The hollow rotor of a rod actuator needs a rear shaft for its bearing, brake and encoder. Distances run rearward from the rotor tube's rear end. One per actuator, 1,000 a year.

- Tube: 26 mm outside, 22.5 mm bore, with a 4 mm cross hole at −5 mm.
- Inside, a rubber end stop rests against the shaft at −9 mm and pushes it rearward with up to 3.2 kN.
- Ball bearing 12 × 28 × 8 mm, front at 2.3 mm.
- Seal lip for a 12 mm shaft, between 12.3 and 17.3 mm.
- Brake body with a 14 mm bore, up to 40.3 mm; then the brake's hub, 10 mm bore and 9 mm long, from 40.8 mm, with a 3 × 3 × 8 mm key. Torque 2.2 N m.
- Encoder sleeve: 8 mm bore from 56.3 to 66.8 mm, drawn on by an M3 screw from behind that enters 7.5 mm.
- All parts slide on from the rear; 5,000 rpm.

Everything slides on from one end, so the diameters step down rearward: 12 mm for bearing and seal, 10 mm for the hub, 8 mm for the encoder. Each step is a stop or clearance for the next part. The bearing seat is 0.01 mm over size for a press fit, and the shaft is eased by 0.05 mm behind it so that the bearing slides there freely.

The front is a 9 mm long plug, 0.03 mm larger than the tube's bore. A press alone is a poor guard against 3.2 kN from the end stop, so a 4 mm spring pin crosses both; it holds 11.2 kN in double shear. A 26 mm flange meets the tube's end.

The hub sits against a shoulder, with a 1.8 mm deep keyseat and a ring groove behind it. At 2.2 N m the key takes 440 N.

It is turned from 42CrMo4, and the press seats and seal land are ground. A grinding wheel cannot reach into a sharp corner, and what it left there would hold bearing and tube off their shoulders. So the bearing seat and the plug each have an undercut at the shoulder, 2 mm wide and 0.2 mm deep. That leaves 6 mm of seat under the bearing and 7 mm of plug in the tube, and the plug's undercut stays 1 mm clear of the cross hole. An M3 thread, 8.5 mm deep, ends it.

The model, in FreeCAD:

```python
"""Stub shaft, drawn along z, which runs rearward from the plug's front face: the tube's rear end is at z = 9.

The Y_ stations count from the front of the actuator's face plate.
"""

from math import sqrt
import FreeCAD as App
import Part
from FreeCAD import Vector

PLATE_T = 11
CASE_L = 128
Y_CAP = PLATE_T + CASE_L
EDGE = 0.3
STROKE = 76.2
OVERRUN = 1
LEAD = 2.54
STARTS = 4
PITCH = LEAD / STARTS
CARRIER_T = 2.5
CARRIER_PLAY = 0.1
BUMPER_T = 3
BUMPER_NIP = 0.1
SLEEVE_L = CARRIER_T + 2 * CARRIER_PLAY
STOP_GAP = 0.7
STOP_T = 2
STOP_L = SLEEVE_L + STOP_GAP + STOP_T
BUTTON_T = 3
BOSS_L = 9
HEAD_L = 9
SINK_DEEP = 1
Y_NOSE = -BOSS_L + SINK_DEEP - HEAD_L
NOSE_L = 24
Y_BUMPER = Y_NOSE + NOSE_L + OVERRUN + STROKE
Y_CLIP = Y_BUMPER + BUMPER_T
Y_ROLLER = Y_CLIP + STOP_L
Y_BUTTON = Y_ROLLER + 57 * PITCH
Y_STUB = Y_BUTTON + BUTTON_T + BUMPER_T - BUMPER_NIP
TAIL_BORE = 12
TAIL_W = 8
TUBE_D = 26
PLUG_D = 22.5
PLUG_L = 9
PLUG_PRESS = 0.03
FLANGE_T = 1.5
CROSS_PIN = 4
CROSS_PIN_Z = 4
SEAT_FIT = 0.01
Y_TAIL = Y_CAP + 7
WALL_T = 24
Y_BRAKE = Y_CAP + WALL_T
HUB_BORE = 10
HUB_L = 9
KEY_W = 3
KEY_L = 8
KEY_SEAT = 1.8
HUB_GROOVE, HUB_CLIP_W = 9.6, 1.1  # DIN 471
SENSOR_BORE, Y_SENSOR_SEAT, Y_STUB_END = 8, 200, 210
BRAKE_BODY = 17.4
BRAKE_GAP = 0.1
ARMATURE_T = 3.5
DISC_Z = BRAKE_BODY + BRAKE_GAP + ARMATURE_T
Y_HUB = Y_BRAKE + DISC_Z + 0.5  # 0.5 behind the brake's armature
SIDE_D = 6.35
STUB_L, TAIL_Z, ABUTMENT_D = Y_STUB_END - Y_STUB, Y_TAIL - Y_STUB, 15.5
STUB_OUTSIDE = [(PLUG_D + PLUG_PRESS, 0, 0.5), (PLUG_D + PLUG_PRESS, PLUG_L), (TUBE_D, PLUG_L), (TUBE_D, PLUG_L + FLANGE_T, EDGE), (ABUTMENT_D, PLUG_L + FLANGE_T),
                (ABUTMENT_D, TAIL_Z, EDGE), (TAIL_BORE + SEAT_FIT, TAIL_Z), (TAIL_BORE + SEAT_FIT, TAIL_Z + TAIL_W), (TAIL_BORE - 0.05, TAIL_Z + TAIL_W + 1),
                (TAIL_BORE - 0.05, Y_HUB - Y_STUB, 0.5), (HUB_BORE - 0.02, Y_HUB - Y_STUB), (HUB_BORE - 0.02, Y_SENSOR_SEAT - Y_STUB, EDGE),
                (SENSOR_BORE - 0.02, Y_SENSOR_SEAT - Y_STUB), (SENSOR_BORE - 0.02, STUB_L, 0.5)]
STUB_GROOVE = (HUB_GROOVE, Y_HUB + HUB_L - Y_STUB, HUB_CLIP_W)
UNDERCUT_W, UNDERCUT_DEEP = 2, 0.2  # run-out for the grinding wheel, at the shoulders of plug and bearing seat
STUB_UNDERCUTS = [(PLUG_D + PLUG_PRESS - 2 * UNDERCUT_DEEP, PLUG_L - UNDERCUT_W, UNDERCUT_W), (TAIL_BORE + SEAT_FIT - 2 * UNDERCUT_DEEP, TAIL_Z, UNDERCUT_W)]
KEY_Z = Y_HUB + HUB_L / 2 - Y_STUB


def chamfered(rows, inside=False):
    """The rows as (diameter, z) points, with each chamfer drawn; a chamfer at an end runs to the end face."""
    points, face = [], 1 if inside else -1
    for k, (d, z, *cut) in enumerate(rows):
        if not cut:
            points.append((d, z))
            continue
        for near in (k - 1, k + 1):
            to_d, to_z = rows[near][:2] if 0 <= near < len(rows) else (d + face, z)
            run = sqrt(((to_d - d) / 2) ** 2 + (to_z - z) ** 2)
            points.append((d + (to_d - d) * cut[0] / run, z + (to_z - z) * cut[0] / run))
    return points


def half_section(outside, inside=None):
    """Half a turned section, solid to the axis unless it has an inside."""
    outer = chamfered(outside)
    inner = chamfered(inside, True) if inside else [(0, outer[0][1]), (0, outer[-1][1])]
    points = [Vector(d / 2, 0, z) for d, z in inner + outer[::-1]]
    return Part.Face(Part.makePolygon(points + points[:1]))


def turned(section):
    return section.revolve(Vector(0, 0, 0), Vector(0, 0, 1), 360)


def groove(d, z, width, deep=2):
    return half_section([(d + 2 * deep, z), (d + 2 * deep, z + width)], [(d, z), (d, z + width)])


def key_slot(height, z):
    """A round-ended slot along the axis, up from a flat at that height above the axis."""
    r, run = KEY_W / 2, (KEY_L - KEY_W) / 2
    a, b = Vector(-r, height, z - run), Vector(-r, height, z + run)
    c, d = Vector(r, height, z + run), Vector(r, height, z - run)
    outline = Part.Wire([
        Part.LineSegment(a, b).toShape(),
        Part.Arc(b, Vector(0, height, z + KEY_L / 2), c).toShape(),
        Part.LineSegment(c, d).toShape(),
        Part.Arc(d, Vector(0, height, z - KEY_L / 2), a).toShape(),
    ])
    return Part.Face(outline).extrude(Vector(0, KEY_W, 0))


SENSOR_TAP = 8.5
THREAD_PITCH = {2.5: 0.45, 3: 0.5, 5: 0.8, SIDE_D: 1.27}


def tapped(d, deep):
    """A blind tapped hole below z = 0: the thread, then the rest of the tap drill's hole."""
    core, floor = round(d - THREAD_PITCH[d], 1 if d > 3 else 2), -deep - 1.8 * THREAD_PITCH[d]
    return turned(half_section([(0.01, floor - 0.3 * core), (core, floor), (core, -deep), (d, -deep), (d, 0)]))


part = turned(half_section(STUB_OUTSIDE))
for cut in (STUB_GROOVE, *STUB_UNDERCUTS):
    part = part.cut(turned(groove(*cut)))
part = part.cut(Part.makeCylinder(CROSS_PIN / 2, 2 * TUBE_D, Vector(0, -TUBE_D, CROSS_PIN_Z), Vector(0, 1, 0)))
part = part.cut(key_slot(HUB_BORE / 2 - KEY_SEAT, KEY_Z))
part = part.cut(tapped(3, SENSOR_TAP).translated(Vector(0, 0, STUB_L)))

result = part.removeSplitter()
Part.show(result)
```
